Access to a cabinet with 230 V equipment is through two equal hinged doors. 40 are needed a year.

- Opening for each: 517 mm wide, 499 mm high. The door's face lies flush with the frame.
- Two butt hinges, 150 mm above and below mid-height. The pin's line is 2 mm from the opening's hinge side. Each leaf has two M4 screws, 18 mm from the pin and 36 mm apart.
- On the free side, a flange lies 22 mm behind the face, with a foam strip 3 mm thick that the door must press on.
- A quarter-turn lock for a 22.3 mm hole sits at mid-height. Its cam reaches 44 mm from its centre and must pass behind the whole flange, which stands 14 mm into the opening.
- An M4 earth post is needed near the hinge side.

The foam decides the depth. Its surface lies 19 mm behind the face, so a lip folded back by 20 mm presses 1 mm into it with its edge. Equal lips on all four sides stiffen the door, which is laser-cut and folded from 2 mm DC01 and powder coated.

At 509 x 491 mm the door leaves a gap of 4 mm all round. The hinge pin then stands in the middle of its gap, and the four hinge holes fall 16 mm inside the door's edge. They are 5.4 mm wide for M4 clinch nuts, because 2 mm of sheet is too thin for a good thread.

The lock's hole is 30 mm from the free edge. The flange then lies 20 to 34 mm from the lock's centre, so the cam passes behind all of it. One more clinch hole, in the hinge-side lip 12 mm behind the face, takes the earth post, where its wire bends least as the door swings.

The part in build123d (millimetres):

```python
"""Door, drawn lying face up: the origin is the middle of its outer face, x runs from the hinge side to the lock side and y up the door."""

from build123d import *

UP = (0, 0, 1)
LEFT = (-1, 0, 0)
CUT = Mode.SUBTRACT
CLINCH_HOLE = {3: 4.2, 4: 5.4}
CABINET = 1370
TABLE_Z = 750
TABLE_T = 15
TUBE = 80
PAD_T = 16
FRAME_Z0, FRAME_Z1 = 60, TABLE_Z - TABLE_T - PAD_T
LEG_L = FRAME_Z1 - FRAME_Z0
BAY_W, BAY_H = CABINET - 2 * TUBE, LEG_L - 2 * TUBE
PANEL_GAP = 4
MULLION_W = 176
DOOR_T = 2
DOOR_LIP = 20
DOOR_W = (BAY_W - MULLION_W) / 2 - 2 * PANEL_GAP
HINGE_Z = (-150, 150)
HINGE_HOLE_X = 18
HINGE_HOLE_Y = (-18, 18)
LOCK_IN, PANEL_HOLE = 30, 22.3  # IEC 60947-5-1 panel hole
DOOR_EARTH = -12


def facing(point, way):
    return Plane(origin=point, z_dir=way).location


def slab(points, start, end, plane=Plane.XY, mode=Mode.ADD):
    """Extrudes an outline from start to end over the plane. A corner's third number is its radius."""
    with BuildSketch(plane.offset(start)) as sketch:
        with BuildLine():
            Polyline(*[p[:2] for p in points], close=True)
        make_face()
        for x, y, r in (p for p in points if len(p) > 2 and p[2]):
            fillet(sketch.vertices().sort_by_distance((x, y, 0))[0], r)
    extrude(sketch.sketch, amount=end - start, dir=plane.z_dir, mode=mode)


def bosses(points, way, d, length, mode=Mode.ADD):
    with Locations(*[facing(p, way) for p in points]):
        Cylinder(d / 2, abs(length), align=(Align.CENTER, Align.CENTER, Align.MIN if length > 0 else Align.MAX), mode=mode)


def holes(points, way, d, depth):
    """Holes in a face that looks that way."""
    bosses(points, way, d, -depth, CUT)


def folded(path, t, start, end, plane):
    """Sheet that lies left of the path, bent at each corner to an inside radius of one thickness."""
    ways = [(Vector(b) - Vector(a)).normalized() for a, b in zip(path, path[1:])]
    near, far = [], []
    for point, before, after in zip(path, [ways[0], *ways], [*ways, ways[-1]]):
        turn = before.cross(after).Z
        radii = (0, 0) if abs(turn) < 1e-6 else (2 * t, t) if turn > 0 else (t, 2 * t)
        other = Vector(point) + Vector(UP).cross(before + after) * (t / (1 + before.dot(after)))
        near.append((*point, radii[0]))
        far.append((other.X, other.Y, radii[1]))
    slab(near + far[::-1], start, end, plane)


def tray(width, height, t, lip):
    """A panel with its face on z = 0 and four lips folded back."""
    for span, across, plane in ((width, height, Plane.XZ), (height, width, Plane.YZ)):
        reach = across / 2 - 3 * t
        folded([(span / 2, -lip), (span / 2, 0), (-span / 2, 0), (-span / 2, -lip)], t, -reach, reach, plane)


with BuildPart() as door:
    tray(DOOR_W, BAY_H - 2 * PANEL_GAP, DOOR_T, DOOR_LIP)
    holes([(HINGE_HOLE_X - (DOOR_W + PANEL_GAP) / 2, z + dz, 0) for z in HINGE_Z for dz in HINGE_HOLE_Y], UP, CLINCH_HOLE[4], DOOR_T)
    holes([(-DOOR_W / 2, 0, DOOR_EARTH)], LEFT, CLINCH_HOLE[4], DOOR_T)
    holes([(DOOR_W / 2 - LOCK_IN, 0, 0)], UP, PANEL_HOLE, DOOR_T)

result = door.part
```
